A toothed belt drives a model helicopter's tail rotor at 11,300 rpm, and we need the pulley on the tail shaft. The belt is GT2, 2 mm pitch and 3 mm wide, and the pulley at its other end has 14 teeth; both shafts turn at the same speed. Measured from the belt's centre line, the shaft's two bearings show their inner rings at 7.6 mm on either side, and the pulley should also keep the shaft in place between them. The shaft is 3 mm, with a flat 0.3 mm deep centred 4.7 mm left of the belt line. Torque is 0.05 N m. The boom ends 7.5 mm ahead of the shaft's axis. 800 a year.

Equal speeds mean 14 teeth here too, so the pitch diameter is 14 × 2 / π = 8.9 mm and the belt pulls with 0.05 / 0.00446 = 11 N. That is a light load, and 6061 turned from bar carries it.

Cutting true belt teeth would need a special cutter. Fourteen 1.2 mm holes on a 4.05 mm radius give round grooves instead. The drill enters from the right through one flange, which is why the neck on that side is only 6 mm across: it lies inside the holes.

The channel is 3.6 mm wide, between 11 mm flanges that stand above the belt's back and clear the boom. The left hub is 8 mm across, for an M2 set screw on the shaft's flat. Both ends step down to 4 mm, to touch only the inner rings. The length is 15.1 mm, which leaves 0.1 mm of end float.

The model, in CadQuery:

```python
"""Tail pulley."""

import cadquery as cq

RUN = 0.05
shaft_d = 3
pulley_teeth, pulley_d, groove_d, groove_r = 14, 8.4, 1.2, 4.05
channel = 3.6
pulley_flange = 11
case_half = 8.2
race_lip = 0.6  # flanged ball bearing MF63ZZ 3x6x2.5

pulley_screw = -4.7
tail_boss = case_half - race_lip
below = tail_boss - RUN
above = tail_boss - RUN

# The belt's channel is at z = 0; the ends lie between two inner rings, with end float.
c, f, r = channel / 2, pulley_flange / 2, shaft_d / 2
pulley_section = [
    (r, -below),
    (2, -below),
    (2, 0.4 - below),
    (4, 0.4 - below),
    (4, -c - 0.7),
    (f, -c - 0.7),
    (f, -c),
    (pulley_d / 2, -c),
    (pulley_d / 2, c),
    (f, c),
    (f, c + 0.7),
    (3, c + 0.7),
    (3, above - 1.2),
    (2, above - 0.2),
    (2, above),
    (r + 0.2, above),
    (r, above - 0.2),
]

pulley_grooves = (
    cq.Workplane("XY", origin=(0, 0, -channel / 2))
    .polarArray(groove_r, 0, 360, pulley_teeth)
    .circle(groove_d / 2)
    .extrude(channel / 2 + channel)
)

# M2 screw hole, from outside the hub into the bore
pulley_hole = cq.Workplane("XZ", origin=(0, 5, pulley_screw)).circle(2 / 2).extrude(4)

result = (
    cq.Workplane("XZ")
    .polyline(pulley_section)
    .close()
    .revolve(360, (0, 0, 0), (0, 1, 0))
    .cut(pulley_grooves)
    .cut(pulley_hole)
)
```
